In a hand winch, a pawl holds the ratchet wheel and so the load. This rod carries the pawl and also ties the winch's two side plates together.

1. The side plates are 136 mm apart inside and 5 mm thick, each with an 8.2 mm hole on the rod's axis.
2. The pawl is 6 mm thick with a 14.3 mm bore. It lies from 3.5 to 9.5 mm right of the middle, and must turn freely without wandering sideways.
3. The pawl pushes square to the rod with up to 1.6 kN, 2.4 kN in the proof test.
4. The rod goes in with the pawl already on it.
5. The winch is open to dust and damp.
6. Yearly need: 1,500.

The pawl sits almost at mid-span, where the rod bends most, and it also has to be held sideways there. A shoulder does this on the left: the rod is 18 mm in diameter up to 0.3 mm short of the pawl, then 14 mm. On the right a 1.35 mm groove takes a standard retaining clip, also with 0.3 mm to spare.

The groove is the weak section, only 12 mm in diameter. With the ends taken as free to pivot, the proof load puts 77 N·m on it, or about 450 MPa. Structural steel at 355 would yield, so the rod is turned from quenched and tempered 42CrMo4.

Both ends are square and tapped M8, 16 mm deep. A screw through each side plate pulls it against the rod's end, which sets the 136 mm spacing. The rod is zinc plated.

The model, in FreeCAD:

```python
"""Pawl rod."""

import FreeCAD as App
import Part
from FreeCAD import Vector

BOX_W = 136
PLATE_T = 6
PINION_X = (-44, -30, -5.5)
BRAKE_T = 6
DISC_T = 3
RATCHET_X = PINION_X[2] + BRAKE_T + DISC_T
PAWL_ROD = (14, 18)

CLIP_X, CLIP_T, TIE_THREAD = RATCHET_X + PLATE_T + 0.3, 1.3, 16


def rod(d, z0, z1):
    return Part.makeCylinder(d / 2, z1 - z0, Vector(0, 0, z0))


bar = rod(PAWL_ROD[1], -BOX_W / 2, RATCHET_X - 0.3).multiFuse([
    rod(PAWL_ROD[0], RATCHET_X - 0.3, CLIP_X),
    rod(12, CLIP_X, CLIP_X + CLIP_T + 0.05),
    rod(PAWL_ROD[0], CLIP_X + CLIP_T + 0.05, BOX_W / 2),
])

holes = []
for end, inward in ((BOX_W / 2, -1), (-BOX_W / 2, 1)):
    pos, axis = Vector(0, 0, end), Vector(0, 0, inward)
    holes.append(Part.makeCylinder(3.4, TIE_THREAD + 4, pos, axis))
    holes.append(Part.makeCylinder(4, TIE_THREAD, pos, axis))

result = bar.cut(holes).removeSplitter()
Part.show(result)
```
